We need the closing cover for the base of a small geared motor. Heights are from its outer base face, x and y from the middle.

- It meets a case rim of 22.9 x 12 mm at z 5.3. Two 1.2 mm pegs hang 2 mm below that rim at x 9.73, y ±2.60.
- Four 1 mm screws enter from below at x ±10, y ±4.6. Their heads, 1.8 across and 0.6 high, may not stand out.
- The motor, 10 mm round and 8 over flats facing ±x, stands at x -6.2. It ends at z 2.9, with a 3 mm boss down to z 2.2 and two solder tags at y ±3.5 down to z 1.7, and may be 0.3 longer. It reaches 120 °C.
- A board 9.5 wide must be held up against ribs above it at x 0.9 and 5.4. Its lower face rises 22° toward +x from x -1.7, z 2.8.
- A flat cable, 3.7 x 1.2 mm, leaves at the +x end under the rim and must not slip.
- See-through blue, 500,000 a year.

The hot motor and the clear look call for polycarbonate. The cover is an injection-moulded tray with 1.1 mm walls, thinned to 0.9 mm beside the motor and to 0.8 mm beside the two screws there.

Posts of 2.8 mm surround the screws at the cable end. Each leaves a corner against the end wall that takes a peg with 0.02 mm of play, so the pegs need no sockets. They stop the cover sideways and toward -x; toward +x the motor's end stops it in its pocket, after about 0.1 mm. At the motor end the screw holes open into the motor's pocket. The head recesses are 0.7 mm deep and run out through the corners, because a closed recess would leave a rim of under 0.5 mm.

A pad stops 0.3 mm short of the motor's boss, which leaves room for a long can. Its solder tags then still clear the floor by 0.3 mm. Two ledges with sloping tops hold the board's edges up against its ribs. The cable's notch is 1.0 mm high, so it pinches the cable by 0.2 mm.

The gate sits in a dish 0.4 mm deep, which keeps its stub off the base face. The dish rises as a dome inside, so the wall stays full there.

The model, in CadQuery:

```python
"""Bottom cover."""

import math
import cadquery as cq

LENGTH, WIDTH = 22.9, 12.0
LOWER_SEAM = 5.3
UPPER_SEAM = 16.0
WALL, CORNER_R, EDGE_R, DRAFT = 1.1, 0.7, 0.2, 0.6
DECK = UPPER_SEAM - WALL  # underside of the gear deck
INSIDE_R, FLOOR_R = 0.4, 0.25  # inside corners
DISH_X, DISH_D, DISH_DEPTH = 4.8, 4.5, 0.4  # dish in the base, round the gate
NOTCH_W, NOTCH_H = 3.8, 1.0  # it pinches the lead against the middle case's rim
SCREW_X, SCREW_Y, POST_D = 10.0, 4.6, 2.8
SCREW_HOLE, HEAD_SEAT_D, HEAD_SEAT_H = 1.1, 1.9, 0.7
MESH_1_MODULE, MESH_1_PINION, MESH_1_WHEEL = 0.2, 10, 46
MESH_4_MODULE, MESH_4_PINION, MESH_4_WHEEL = 0.4, 7, 23
OUTPUT_X = 5.4
PIN_X = OUTPUT_X - MESH_4_MODULE * (MESH_4_PINION + MESH_4_WHEEL) / 2
MOTOR_X = PIN_X - MESH_1_MODULE * (MESH_1_PINION + MESH_1_WHEEL) / 2
GAP = 0.1
THRUST_D = 2.4
MOTOR_D = 10.0
MOTOR_FLATS = 8.0
CAN_L = 11.2
CAP_L = 0.8
REAR_BOSS_H = 0.7
MOTOR_END_GAP = 0.3
MOTOR_REAR = DECK - CAN_L - CAP_L
BOARD_X, BOARD_Z, BOARD_LEAN = -1.7, 2.8, 22  # low edge of the face that looks to the base
LEDGE_X, LEDGE_L, LEDGE_Y, LEDGE_DRAFT = 3.2, 1.5, 4.0, 0.05  # two ledges of the bottom cover hold it there
SLOPE = math.tan(math.radians(DRAFT))
CORNERS = [(sx * SCREW_X, sy * SCREW_Y) for sx in (1, -1) for sy in (1, -1)]
MOTOR_END_CORNERS = CORNERS[2:]


def room(seam, depth):
    """The inside of a case piece from its seam, between the four corner posts."""
    outline = (
        cq.Sketch()
        .rect(LENGTH - 2 * WALL, WIDTH - 2 * WALL)
        .push(CORNERS)
        .circle(POST_D / 2, mode="s")
        .reset()
        .clean()
        .vertices()
        .fillet(INSIDE_R)
        .reset()
    )
    return (
        cq.Workplane(seam)
        .placeSketch(outline)
        .extrude(depth, taper=DRAFT)
        .faces("<Z")
        .edges()
        .fillet(FLOOR_R)
    )


def screw_channels(seam, depth):
    """Beside the motor the screws lie in channels that are open to its pocket, so that no thin web is left"""
    channels = cq.Workplane(seam)
    width = SCREW_HOLE + GAP / 2 + 2 * depth * SLOPE
    for x, y in MOTOR_END_CORNERS:
        channel = (
            cq.Workplane(seam)
            .pushPoints([((x + MOTOR_X) / 2, y / 2)])
            .slot2D(math.hypot(x - MOTOR_X, y) + width, width, math.degrees(math.atan2(y, x - MOTOR_X)))
            .extrude(depth, taper=DRAFT)
        )
        channels = channels.add(channel)
    return channels.combine()


def board_height(x):
    """Height of the board's lower face above the base."""
    return BOARD_Z + (x - BOARD_X) * math.tan(math.radians(BOARD_LEAN))


def dome(z):
    half_angle = math.atan(DISH_DEPTH / (DISH_D / 2))
    radius = DISH_D / 2 / math.sin(2 * half_angle)
    middle = (DISH_X + radius * math.sin(half_angle), z + DISH_DEPTH - radius * (1 - math.cos(half_angle)))
    return (
        cq.Workplane("XZ")
        .moveTo(DISH_X, z + DISH_DEPTH)
        .threePointArc(middle, (DISH_X + DISH_D / 2, z))
        .lineTo(DISH_X, z)
        .close()
        .revolve(360, (DISH_X, 0, 0), (DISH_X, 1, 0))
    )


rim = cq.Plane(origin=(0, 0, LOWER_SEAM), xDir=(1, 0, 0), normal=(0, 0, -1))
pocket = LOWER_SEAM - MOTOR_REAR + MOTOR_END_GAP

cover = (
    cq.Workplane(rim)
    .placeSketch(cq.Sketch().rect(LENGTH, WIDTH).vertices().fillet(CORNER_R).reset())
    .extrude(LOWER_SEAM, taper=DRAFT)
    .faces("<Z")
    .edges()
    .fillet(EDGE_R)
    .cut(room(rim, LOWER_SEAM - WALL))
)

# The dish in the base rises as a dome inside
cover = cover.union(dome(WALL)).cut(dome(0))

# Room for the motor's end, and the pad that backs it
motor_outline = (
    cq.Sketch()
    .push([(MOTOR_X, 0)])
    .circle(MOTOR_D / 2 + GAP)
    .rect(MOTOR_FLATS + 2 * GAP, 2 * MOTOR_D, mode="i")
    .reset()
)
cover = cover.cut(cq.Workplane(rim).placeSketch(motor_outline).extrude(pocket, taper=DRAFT))
cover = cover.cut(screw_channels(rim, pocket))
cover = cover.union(
    cq.Workplane("XY", origin=(MOTOR_X, 0, WALL))
    .circle(THRUST_D / 2)
    .extrude(MOTOR_REAR - REAR_BOSS_H - MOTOR_END_GAP - WALL, taper=DRAFT)
)

# Sloping ledges hold the board's edges against the ribs of the middle case
low, high = LEDGE_X - LEDGE_L / 2, LEDGE_X + LEDGE_L / 2
for side in (1, -1):
    cover = cover.union(
        cq.Workplane("XZ")
        .workplane(offset=side * LEDGE_Y)
        .polyline(
            [
                (low - LEDGE_DRAFT, WALL),
                (high + LEDGE_DRAFT, WALL),
                (high, board_height(high)),
                (low, board_height(low)),
            ]
        )
        .close()
        .extrude(side * (WIDTH / 2 - WALL / 2 - LEDGE_Y))
    )

# Notch for the lead
cover = cover.cut(
    cq.Workplane("XY")
    .box(2 * WALL, NOTCH_W, NOTCH_H, centered=(True, True, False))
    .translate(((LENGTH - WALL) / 2, 0, LOWER_SEAM - NOTCH_H))
)
cover = cover.cut(cq.Workplane("XY").pushPoints(CORNERS).circle(SCREW_HOLE / 2).extrude(LOWER_SEAM))

# The screw heads lie in recesses that are open to the corners
cover = cover.cut(
    cq.Workplane("XY")
    .rarray(LENGTH, WIDTH, 2, 2)
    .box(
        LENGTH - 2 * SCREW_X + HEAD_SEAT_D,
        WIDTH - 2 * SCREW_Y + HEAD_SEAT_D,
        HEAD_SEAT_H,
        centered=(True, True, False),
    )
    .edges("|Z")
    .fillet(HEAD_SEAT_D / 2)
)

result = cover
```
